Each arm of a drone carries a small upright radio aerial, 2 mm across and 12 long, for 2.4 and 5.8 GHz, fed from below by a 0.8 mm coax. This part holds the aerial and shelters it from rain and knocks. It stands on the arm's back, which slopes at 26.5°, on a land that measures 13 by 8 mm from above. In the middle of the land is a socket of 9.8 by 4.8 mm, 2.9 deep, open to the arm's hollow inside. The aerial's lower end must be 4 mm above the middle of the land. There are four to an aircraft, so 40,000 a year.

Radio waves must pass, so the part is plastic: PC-ABS, injection moulded, with the mould's halves parting on the sloping foot.

The foot covers the 13 by 8 mm land. From there the body narrows to 7 by 5.2 mm just below its bevelled top, which gives the core and the outside their draft. The aerial ends 4 + 12 = 16 mm above the land, and a 1.5 mm roof makes the stub 17.5 mm high.

The pocket is 6.4 by 2.6 mm at the mouth and 4 by 2.2 at the top, so the aerial slides in from below and has 0.1 mm of play on each side across the top's width.

A spigot 1.2 mm deep, 9.7 by 4.7 mm at the land, drops into the socket with 0.1 mm to spare. It sets the stub's place and direction while the adhesive cures, and the joint keeps water out of the arm.

The model, in CadQuery:

```python
"""Aerial stub."""

import math
import cadquery as cq

WALL = 1.5
ARM_RISE = 26.5
STUB_TOP = 17.5


def cos(degrees):
    return math.cos(math.radians(degrees))


def sin(degrees):
    return math.sin(math.radians(degrees))


def outline(plane, length, width, radius):
    """A closed wire round a rectangle with rounded corners, centred on the plane."""
    u, v = length / 2, width / 2
    inset = radius * (1 - sin(45))
    return (
        cq.Workplane(plane)
        .moveTo(-u, -v + radius)
        .threePointArc((-u + inset, -v + inset), (-u + radius, -v))
        .lineTo(u - radius, -v)
        .threePointArc((u - inset, -v + inset), (u, -v + radius))
        .lineTo(u, v - radius)
        .threePointArc((u - inset, v - inset), (u - radius, v))
        .lineTo(-u + radius, v)
        .threePointArc((-u + inset, v - inset), (-u, v - radius))
        .close()
        .val()
    )


def stub_plane(lift=0):
    return cq.Plane(
        origin=(0, 0, lift),
        xDir=(cos(ARM_RISE), 0, sin(ARM_RISE)),
        normal=(-sin(ARM_RISE), 0, cos(ARM_RISE)),
    )


def stub_ring(length, width, lift):
    """An outline on the arm's sloping back that measures length by width from above."""
    return outline(stub_plane(lift), length / cos(ARM_RISE), width, width * 0.45)


def level(length, width, z):
    return outline(cq.Plane.XY(origin=(0, 0, z)), length, width, width * 0.45)


stub = cq.Solid.makeLoft(
    [
        stub_ring(13, 8, 0),
        level(7, 5.2, STUB_TOP - 1.2),
        level(6.2, 4.4, STUB_TOP - 0.3),
        level(4.6, 3, STUB_TOP),
    ],
    True,
)
spigot = cq.Solid.makeLoft([stub_ring(8.6, 4.55, -1.2), stub_ring(9.7, 4.7, 0.05)], True)
bore = cq.Solid.makeLoft([stub_ring(6.4, 2.6, -1.5), level(4, 2.2, STUB_TOP - WALL)], True)

result = cq.Workplane(obj=stub).union(cq.Workplane(obj=spigot)).cut(cq.Workplane(obj=bore))
```
